This case carries a drone's soft 17 x 72 x 14 mm battery, leads at the rear, and must go on and off by hand. Datum: the seat's top face, at the case's front edge, y aft. The seat has a flange 17.4 mm wide and 2.1 mm thick on a 14.6 mm web, from y = -2 to 12. Two ears at y = 55 to 68 stand 21.1 mm apart, with side slots 1.9 mm high at seat level, 24.3 mm across. The case is laid down 14 mm forward and pushed back. A sprung barb, 10 mm wide, then rises at y = 0 to 1.1 mm below the seat's face, from a tongue that lies 2.6 mm below it, and must hold 130 N in a crash. The tongue lies in a slot in the seat, 11.2 mm wide and open at the front, and steps up behind y = 5.5. A padded lip at y = 76 closes the rear. Between the ears and back to the lip the seat carries on, at least 14 mm wide. A 3 mm foam strip under the roof steadies the battery. Stay within 20 mm above the seat. The battery gets warm and needs air. 100 a year.

The battery slides in from behind, so the case is a sleeve: 20.5 x 18.5 x 66 mm outside with 1.2 mm walls. That leaves 1.1 mm across and 2.1 mm above for swelling, and squeezes the foam by 30%. The battery sticks out at the rear, where the padded lip presses on it; a 7 mm tail under it rests on the seat.

Hooks 1.25 mm thick reach under the flange at the front, and 1.6 mm lugs enter the ears' slots, so the case can't lift. A tooth under the front edge, 9 x 4 x 2.3 mm, stops against the barb. At 130 N its root sees about 130 x 1.7 / 24 = 9 MPa; how well the 1.2 mm floor behind it holds is to be tested.

I print it in ASA filament, which keeps its shape beside a warm battery. It stands on its front end, which a cross of 2 mm bars braces. The four air slots in each side slant at 45°, and the hooks and lugs start with slopes, so nothing needs supports.

The model, in build123d:

```python
"""Battery case. Sleeve with a braced front and slanted vents; the origin is the middle of its lower front edge."""

import math
from build123d import *

PLAY = 0.3  # a side, wherever a printed face meets a piece that must go in freely
OUT = (1, 0, 0)
AFT = (0, 1, 0)
CASE_W, CASE_H, CASE_WALL, CASE_BEVEL, CASE_EDGE = 20.5, 18.5, 1.2, 1.6, 0.5
CASE_LENGTH = 66
SLOT_W, SLOT_H, SLOT_PITCH, SLOT_FIRST, SLOTS = 8, 10.5, 10.5, 3, 4  # slanted 45 degrees
BRACE_W, BRACE_WINDOW = 2, (15, 13)
CASE_TAIL = (13, 7)  # rests on the seat before the lugs reach the ears
LUG, LUG_Y = 1.6, (53, 63.5)
HOOK_T, HOOK_BACK = 1.25, 10
SADDLE_W = 14.6
FLANGE_T = 2.1
TOOTH = (9, 4, 2.3)


def both_halves(half):
    """A closed outline from its left half."""
    return half + [(-x, y) for x, y in reversed(half)]


def outline(plane, corners, radius=0):
    with BuildSketch(plane) as sketch:
        with BuildLine():
            Polyline(corners, close=True)
        make_face()
        if radius:
            fillet(sketch.vertices(), radius)
    return sketch.sketch


def prism(plane, corners, start, end, radius=0):
    """An outline drawn out along its plane's normal."""
    with BuildPart() as part:
        extrude(outline(plane.offset(start), corners, radius), amount=end - start, dir=plane.z_dir)
    return part.part


def other_side(part):
    return part.mirror(Plane.YZ)


def standing(x, y, z, width, length, height, radius=0):
    """A block on its underside's middle, with rounded upright edges."""
    with BuildPart() as block:
        with BuildSketch(Plane((x, y, z), x_dir=OUT)):
            RectangleRounded(width, length, radius) if radius else Rectangle(width, length)
        extrude(amount=height)
    return block.part


def between(width, y, z, radius=0):
    """A block across the centre plane, from y[0] to y[1] and from z[0] to z[1]."""
    return standing(0, sum(y) / 2, z[0], width, y[1] - y[0], z[1] - z[0], radius)


def case_hook():
    """The left one; its front slopes, so that it prints without supports."""
    outer, leg, toe, sole = CASE_W / 2, CASE_W / 2 - HOOK_T, SADDLE_W / 2 + PLAY, -FLANGE_T - PLAY - HOOK_T
    with BuildPart() as hook:
        add(prism(Plane.XZ, [(toe, sole), (outer, sole), (outer, 1), (leg, 1), (leg, sole + HOOK_T), (toe, sole + HOOK_T)], -HOOK_BACK, -1))
        chamfer(hook.edges().group_by(Axis.Y)[-1], 0.4)
        add(prism(Plane.YZ, [(1, 0), (1 - sole, sole), (1, sole)], 0, CASE_W), mode=Mode.SUBTRACT)
    return hook.part


middle, side = CASE_H / 2, CASE_W / 2
wide, high = BRACE_WINDOW
section = lambda inset: both_halves([(side - inset, inset), (side - inset, CASE_H - CASE_BEVEL - inset / 2), (side - CASE_BEVEL - inset / 2, CASE_H - inset)])
lug = [(side - 1, LUG_Y[0] - 1), (side + LUG, LUG_Y[0] + LUG), (side + LUG, LUG_Y[1] - 1), (side + LUG - 1, LUG_Y[1]), (side - 1, LUG_Y[1])]
tail_w, tail = CASE_TAIL[0] / 2, CASE_LENGTH + CASE_TAIL[1]
with BuildPart() as case:
    extrude(outline(Plane.XZ, section(0), CASE_EDGE), amount=CASE_LENGTH, dir=AFT)
    chamfer(case.edges().group_by(Axis.Y)[0], 0.4)
    extrude(outline(Plane.XZ.offset(-CASE_WALL), section(CASE_WALL)), amount=CASE_LENGTH, dir=AFT, mode=Mode.SUBTRACT)
    mouth = case.faces().sort_by(Axis.Y)[-1].inner_wires()[0].edges()
    chamfer(mouth.filter_by_position(Axis.Z, middle / 2, CASE_H), 0.5)
    with BuildSketch(Plane.XZ) as windows:
        with Locations((0, middle)):
            Rectangle(wide, high)
            for way in (1, -1):
                Rectangle(2 * wide, BRACE_W, rotation=way * math.degrees(math.atan2(high, wide)), mode=Mode.SUBTRACT)
        fillet(windows.vertices(), 0.5)
    extrude(amount=-CASE_WALL, mode=Mode.SUBTRACT)
    for k in range(SLOTS):
        y, low, top = SLOT_FIRST + k * SLOT_PITCH, middle - SLOT_H / 2, middle + SLOT_H / 2
        add(prism(Plane.YZ, [(y, low), (y + SLOT_W, low), (y + SLOT_W + SLOT_H, top), (y + SLOT_H, top)], -CASE_W, CASE_W, 0.5), mode=Mode.SUBTRACT)
    slides = [case_hook(), prism(Plane.XY, lug, 0, LUG)]
    add(slides + [other_side(slide) for slide in slides])
    add(prism(Plane.XY, both_halves([(tail_w, CASE_LENGTH - 1), (tail_w, tail - 3), (tail_w - 2, tail)]), 0, CASE_WALL))
    add(between(TOOTH[0], (0, TOOTH[1]), (-TOOTH[2], 1)))

result = case.part
```
